Ten blood tubes at 20 mm pitch travel through an analyzer in a loose rack; 800 racks are needed a year. Three racks stand one behind the other in a tray 204.5 × 74 mm. They slide on its floor over two fixed runners, 10 wide and 6 high, that cross under the rack at 70 left and 20 right of its middle. The runners end just short of the rear rack, which is pushed out sideways from there. A rack put in back to front must show itself. Each tube stands in a loose sleeve, 17.2 in diameter at the foot and widening by 0.55° a side, with a slot 7.8 wide at the front of its foot and a slit up its back, 7 wide where it starts 15 above the foot, that bares the tube's code. Tube bottoms must stand 9 above the tray. A reader behind needs to see each tube's code from 15 above its bottom. Pushers act with up to 26 N.

Three racks share 74 mm, so each is 24 mm wide; the length is 202. At 54 mm high it holds the sleeves well and leaves the tubes easy to grasp.

The pockets are rounded squares, 17.6 mm at the floor. They open upward at the sleeves' own 0.55°, so the play stays at 0.4 mm all the way up, and square pockets keep the walls between them even. A small rib at each pocket's front foot enters the sleeve's slot and keeps the sleeve facing the right way. At the back, slots 8.4 mm wide start 15 mm above the tubes' bottoms and run out at the top. Windows in front show the tubes.

Underneath, two notches pass over the runners with about 1 mm of play a side. They are off centre, so in the two front places a reversed rack stands on the runners, visibly too high. In the rear place, behind the runners' ends, it lies flat and doesn't show. There the sleeves' slits face away from the reader, which finds no code; so the analyzer must stop at a rack without a single code and report it as reversed. ABS moulding suits ten repeated pockets; the underside is cored to leave a 2.5 mm floor.

CAD program (CadQuery, mm):

```python
"""Rack."""

import math
import cadquery as cq

MOULD_DRAFT, SHUT_DRAFT = 0.7, 3  # of moulded walls; of the edges along which a mould's halves shut on each other
RACK_L, RACK_W, RACK_H, RACK_FLOOR, RACK_DRAFT = 202, 24, 54, 9, 0.55
TUBES = 10
TUBE_PITCH = 20
RACK_POCKET, RACK_WINDOW, RACK_NIB = 17.6, (9, 12, 43), (3, 45)  # window: width, sill, crown; the nib above it: width, top
RACK_CORNER, RACK_HOLES, RACK_LABEL = 2.5, (3, 24, -8.8, (-60, 0, 60)), (80, 7, 14, 42, 0.7)  # holes in its top: diameter, depth, y, x; label recess: x, width, z0, z1, depth from the front face at the rack's foot (the face leans back, which leaves 0.6 to 0.3)
RACK_WALL, RACK_FILLET = 2.5, 1.25  # its floor; the radius in its inside corners and round a sleeve's foot
RACK_SLOT, RACK_RIB = (8.4, 24), (7.2, 2.1)  # at the back, for the bar code: width, sill; the rib that keys a sleeve by its slot: width, reach
RACK_KEYS, KEY_PLAY = (-70, 20), 1.1  # notches under a rack: one that is set in the wrong way round stands on the runners, 6 too high
RUNNER = (10, 6)
TUBE_X = [(k - (TUBES - 1) / 2) * TUBE_PITCH for k in range(TUBES)]


def tan(degrees):
    return math.tan(math.radians(degrees))


def outline(*corners):
    """A sketch through corners (u, v) or (u, v, radius), counter-clockwise."""
    points = [c[:2] for c in corners]
    sketch = cq.Sketch().polygon([*points, points[0]])
    for u, v, *radius in corners:
        if radius:
            corner = cq.selectors.NearestToPointSelector((u, v, 0))
            sketch = sketch.vertices(corner).fillet(radius[0]).reset()
    return sketch


def rounded(wide, high, r):
    return cq.Sketch().rect(wide, high).vertices().fillet(r).reset()


def mirrored(*half):
    """The corners of an outline that is symmetric about u = 0, from those of its right half."""
    return (*half, *[(-c[0], *c[1:]) for c in half[::-1]])


def flared(plane, sketch, depth, draft):
    """Lofts from sketch(0) to sketch(grow), which the draft has widened at the given depth."""
    far = sketch(depth * tan(draft)).moved(cq.Location(cq.Vector(0, 0, depth)))
    return plane.placeSketch(sketch(0), far).loft()


def rack_notch():
    half, top = RUNNER[0] / 2 + KEY_PLAY - 0.1, RACK_FLOOR - RACK_WALL
    return outline(*mirrored((half + 1.4, 0), (half + (top - 2) * tan(SHUT_DRAFT), 2), (half, top)))


def rack_hollow():
    """The rack is cored from below, up under its holes too, and notched for the runners with a lead-in"""
    hollow = (
        cq.Workplane()
        .placeSketch(rounded(RACK_L - 2 * 2.6, RACK_W - 2 * 2.8, 1.5))
        .extrude(RACK_FLOOR - RACK_WALL, taper=2 * RACK_DRAFT)
        .faces(">Z")
        .edges()
        .fillet(RACK_FILLET)
    )
    d, deep, y, row = RACK_HOLES
    hollow = hollow.union(drafted_round(d + 0.5, [(x, y) for x in row], 0, RACK_H - deep - RACK_WALL))
    for x in RACK_KEYS:
        notch = cq.Workplane("XZ", origin=(x, 0, 0)).placeSketch(rack_notch()).extrude(RACK_W / 2 + 1, both=True)
        hollow = hollow.union(notch)
    return hollow


def rack_pocket(x):
    """Rounded square, so that the walls stay even, and rounder beside a hole; a rib at its foot keeps the sleeve's slit toward the reader"""
    (wide, reach), half = RACK_RIB, RACK_POCKET / 2
    left, right = (RACK_CORNER * (2 if x + side * TUBE_PITCH / 2 in RACK_HOLES[3] else 1) for side in (-1, 1))

    def square(grow):
        h = half + grow
        return outline(
            (-h, -h, left + grow), (h, -h, right + grow), (h, h, RACK_CORNER + grow), (-h, h, RACK_CORNER + grow)
        )

    pocket = flared(cq.Workplane(origin=(0, 0, RACK_FLOOR)), square, RACK_H - RACK_FLOOR, RACK_DRAFT)
    pocket = pocket.faces("<Z").edges().fillet(RACK_FILLET)
    back, front = reach - half, -RACK_W / 2
    rib = (
        cq.Workplane(origin=(0, (front + back) / 2, RACK_FLOOR))
        .rect(wide, back - front)
        .extrude(RACK_WINDOW[1] - 0.2 - RACK_FLOOR, taper=MOULD_DRAFT)
    )
    return pocket.cut(rib)


def rack_slot():
    """The bar code shows through the back from 15 above the tube's bottom"""
    wide, sill = RACK_SLOT
    opening = outline(*mirrored((wide / 2, sill, 1), (wide / 2 + (RACK_H - sill) * tan(2), RACK_H + 1)))
    return cq.Workplane("XZ").placeSketch(opening).extrude(-(RACK_W / 2 + 1))


def rack_label(reach=RACK_W / 2 + 1):
    x, wide, z0, z1, deep = RACK_LABEL

    def recess(grow):
        return rounded(wide + 2 * grow, z1 - z0 + 2 * grow, 0.5 + grow)

    plane = cq.Workplane("XZ", origin=(x, deep - RACK_W / 2, (z0 + z1) / 2))
    return flared(plane, recess, reach - RACK_W / 2 + deep, MOULD_DRAFT)


def rack_window(reach=RACK_W / 2 + 1):
    (wide, sill, crown), (nib, tip) = RACK_WINDOW, RACK_NIB

    def opening(grow):
        return outline(
            *mirrored(
                (wide / 2 + grow, sill - grow, 1 + grow),
                (wide / 2 + grow, crown + grow, 2.9 + grow),
                (nib / 2 + grow, crown + grow),
                (nib / 2 + grow, tip + grow, 0.5 + grow),
            )
        )

    plane = cq.Workplane("XZ", origin=(0, 0.5 - RACK_POCKET / 2, 0))
    return flared(plane, opening, reach - RACK_POCKET / 2 + 0.5, MOULD_DRAFT)


def drafted_round(d, spots, z0, z1):
    """Round pins from z0 to z1, narrowing by the mould's draft."""
    high = abs(z1 - z0)
    pin = cq.Solid.makeCone(
        d / 2,
        d / 2 - high * tan(MOULD_DRAFT),
        high,
        cq.Vector(0, 0, z0),
        cq.Vector(0, 0, 1 if z1 > z0 else -1),
    )
    return cq.Workplane().pushPoints(spots).eachpoint(lambda loc: pin.moved(loc))


rack = (
    cq.Workplane()
    .placeSketch(rounded(RACK_L, RACK_W, 3))
    .extrude(RACK_H, taper=RACK_DRAFT)
    .faces("<Z")
    .edges()
    .chamfer(1)
)
window, slot = rack_window(), rack_slot()
for x in TUBE_X:
    for opening in (rack_pocket(x), window, slot):
        rack = rack.cut(opening.translate((x, 0, 0)))
d, deep, y, row = RACK_HOLES
rack = rack.cut(drafted_round(d, [(x, y) for x in row], RACK_H, RACK_H - deep))
rack = rack.cut(rack_hollow()).cut(rack_label())

result = rack
```
